- Job: one side of an eight-sided frame that carries a sample and turns about an axis, vertical when the machine is level.
- Datum: the middle of the bar's centre line, 835 mm from the turning axis.
- Ends: each meets a corner member, 40 mm wide and 60 mm high, set at 45° to this bar with its centre line 1118 mm from the axis. The joints are welded.
- Middle, outer face: a strut's plate with four M6 threads, 36 mm along the bar by 30 mm high. The screws come from inside the frame and must not crush the bar.
- Underside: a 0.6 kg cross-piece is parked here on two M4 screws, 417 mm to each side.
- Load: up to 320 N through the strut, sideways at mid-span.
- Indoors, dry. Two a year.

The bar is long, lightly loaded and welded at both ends, so it is 6063-T6 box tube, 40 × 60 × 3 mm, sawn and drilled. Matching the corner members' section lets the walls meet all round. The 45° turn is shared, so each end is cut at 22.5°, and the centre line comes out 1492 mm long.

With 320 N at mid-span the moment is 320 × 1492/4 = 119 N m. Across the strut's screw holes a modulus of about 4800 mm³ is left about the weaker axis, so the bar bears 25 MPa.

The strut's screws cross the whole tube. Each has a 6.6 mm hole in the outer wall and a 12.5 mm hole in the inner one, through which a spacer tube goes in to take the clamping force. The parked cross-piece is light, so two M4 threads cut straight into the 3 mm lower wall are enough.

CAD program (CadQuery, mm):

```python
"""Side bar. It lies along z about the middle of its centre line, with x pointing away from the turning axis and y up."""

import math
import cadquery as cq

CLEAR = {3: 3.4, 4: 4.5, 5: 5.5, 6: 6.6, 8: 9, 10: 11, 12: 13.5}
BAR_W, BAR_H, BAR_WALL, BAR_MITRE = 40, 60, 3, 22.5
SQUARE, CORNER = 835, 1118  # from the axis to the middles of the bars and of the corner pieces
STRUT_SCREWS = (36, 30)
SPACER, SPACER_PLAY = {5: (10, 2), 6: (12, 2.5), 8: (20, 5)}, 0.5  # tube and wall for each screw
RAIL_V = 125
RAIL_T = 5
BED_T = 5
PANES, PANE_PLAY = (400, 500, 850, 1200, 1400), 2  # widths of the panes that the frame takes; the third places the parked cross-piece's screws
PANE_RAILS = [width / 2 + PANE_PLAY + BED_T + RAIL_T for width in PANES]
STRIP_V = 105

BAR_HALF = CORNER / math.cos(math.radians(45)) - SQUARE
BEARER_SCREWS = [v - RAIL_V + STRIP_V for v in PANE_RAILS]
BEARER_PARKED = BEARER_SCREWS[2]

lean = BAR_W / 2 * math.tan(math.radians(BAR_MITRE))
long_half, short_half = BAR_HALF + lean, BAR_HALF - lean

# A length of box section, mitred so that its +x side is the longer
bar = (
    cq.Workplane("XZ")
    .polyline([
        (BAR_W / 2, -long_half),
        (BAR_W / 2, long_half),
        (-BAR_W / 2, short_half),
        (-BAR_W / 2, -short_half),
    ])
    .close()
    .extrude(BAR_H / 2, both=True)
    .cut(cq.Workplane("XY").box(BAR_W - 2 * BAR_WALL, BAR_H - 2 * BAR_WALL, 2 * long_half + 2))
)

# A screw's two holes; a spacer goes in through one of them, so that the screw cannot crush the bar
strut_bolts = cq.Workplane("YZ").rarray(STRUT_SCREWS[1], STRUT_SCREWS[0], 2, 2)
screw_holes = strut_bolts.circle(CLEAR[6] / 2).extrude(BAR_W / 2 + 1)
spacer_holes = strut_bolts.circle((SPACER[6][0] + SPACER_PLAY) / 2).extrude(-BAR_W / 2 - 1)

# Tapped holes for the parked cross-piece
bearer_holes = (
    cq.Workplane("XZ")
    .pushPoints([(0, BEARER_PARKED), (0, -BEARER_PARKED)])
    .circle(4 / 2)
    .extrude(BAR_H / 2 + 1)
)

result = bar.cut(screw_holes).cut(spacer_holes).cut(bearer_holes)
```
